Mains connections in a counter's machine bay need an earthed enclosure that can be wired from the front with the panel off. It must house a three-pole terminal strip (two screws 8 mm apart), a fuse holder (two screws 18 mm apart), an M4 earth stud and the backs of the controls. A mains cord enters through an M16 gland, and two bundles of leads leave through grommets for 12 mm holes toward clips under the bay's roof at x = 45.

Datums: cabinet middle (x), front face (y), floor (z). The removable steel front panel's back is at y = 0.8. The controller, 71 mm wide at x = 14, reaches y = 60.5; the switch, 22 mm wide at x = 83, reaches y = 25.5; both are centred at z = 159. The box stands on a steel plate at z = 57.2, which may get wet, so keep terminals 40 mm above it. An air duct begins at x = 108, and a water tray at y = 242. Yearly need: 2,000.

The front panel and the plate already close two sides, so the box only needs a back, two sides and a top. It is folded from 1.2 mm galvanised steel, which carries the earth and costs less than stainless in a place nobody sees.

It spans x = -50 to 106, just short of the air duct, and 113 mm in depth. That leaves about 53 mm behind the controller for terminals and wires. The front edges stop 1 mm behind the panel, so the panel seats without touching them.

All fixings are in the back wall and face the screwdriver. The earth stud, the lowest of them, is 43 mm above the plate. The cord's 16.2 mm hole is low on the left. The two 12 mm holes are high, at z = 185, on either side of the clips' line.

A 20 mm foot at the back turns outward, where spot welding tongs reach it. All holes are laser cut before folding.

The part in CadQuery (millimetres):

```python
"""Control box. Covers the controller and the switch; the front panel closes it. Terminals, fuse and earth stud are on its back, off the floor and facing the driver."""

import cadquery as cq

SKIN_T = 0.8
DECK_T = 1.2
M2_5_CLEAR = 2.9
STUD_D, GLAND_HOLE = 4, 16.2  # self-clinching M4 stud, M16 glands
RAIL_TOP = 56
PLATE_TOP = RAIL_TOP + DECK_T
BOX_X, BOX_BACK, BOX_TOP = (-50, 106), 115, 210
CORD_AT = (-25, 95)
GROMMET_AT = [(25, 185), (60, 185)]
GROMMET_HOLE = 12
STRIP_AT = (20, 120)
STRIP_PITCH = 8
EARTH_AT = (70, 100)
FUSE_AT = (-20, 160)
FUSE_HOLES = 18
HOLDER_SCREWS = [(x + s * pitch / 2, y) for (x, y), pitch in ((STRIP_AT, STRIP_PITCH), (FUSE_AT, FUSE_HOLES)) for s in (-1, 1)]


def across(y):
    """The sketch plane (x, z) at depth y; it faces the front."""
    return cq.Workplane("XZ", origin=(0, y, 0))


def folded(plane, points, t, start, end):
    """A sheet folded at points, from start to end along the plane's normal. The metal lies to the left of the points."""
    near = [cq.Vector(*p) for p in points]
    left = [cq.Vector(0, 0, 1).cross(b - a).normalized() for a, b in zip(near, near[1:])]
    corners = list(zip(left[:1] + left, left + left[-1:]))
    far = [p + (a + b) * (t / (1 + a.dot(b))) for p, (a, b) in zip(near, corners)]
    section = cq.Workplane(plane).workplane(offset=start)
    sheet = section.polyline(near + far[::-1]).close().extrude(end - start)
    for p, q, (a, b) in list(zip(near, far, corners))[1:-1]:
        outer, inner = (p, q) if a.cross(b).z > 0 else (q, p)
        for corner, radius in ((inner, t), (outer, 2 * t)):
            middle = section.plane.toWorldCoords((corner.x, corner.y, (end - start) / 2))
            sheet = sheet.edges(cq.selectors.NearestToPointSelector(middle.toTuple())).fillet(radius)
    return sheet


t, (left, right), front = DECK_T, BOX_X, SKIN_T + 1
box = folded("XY", [(right, front), (right, BOX_BACK), (left, BOX_BACK), (left, front)], t, PLATE_TOP + 2 * t, BOX_TOP - 2 * t)
box = box.union(folded("YZ", [(BOX_BACK + 20, PLATE_TOP + t), (BOX_BACK, PLATE_TOP + t), (BOX_BACK, BOX_TOP), (front, BOX_TOP)], t, left + 2 * t, right - 2 * t))
for places, d in (([CORD_AT], GLAND_HOLE), (GROMMET_AT, GROMMET_HOLE), ([EARTH_AT], STUD_D), (HOLDER_SCREWS, M2_5_CLEAR)):
    box = box.cut(across(BOX_BACK).pushPoints(places).circle(d / 2).extrude(t))

result = box
```
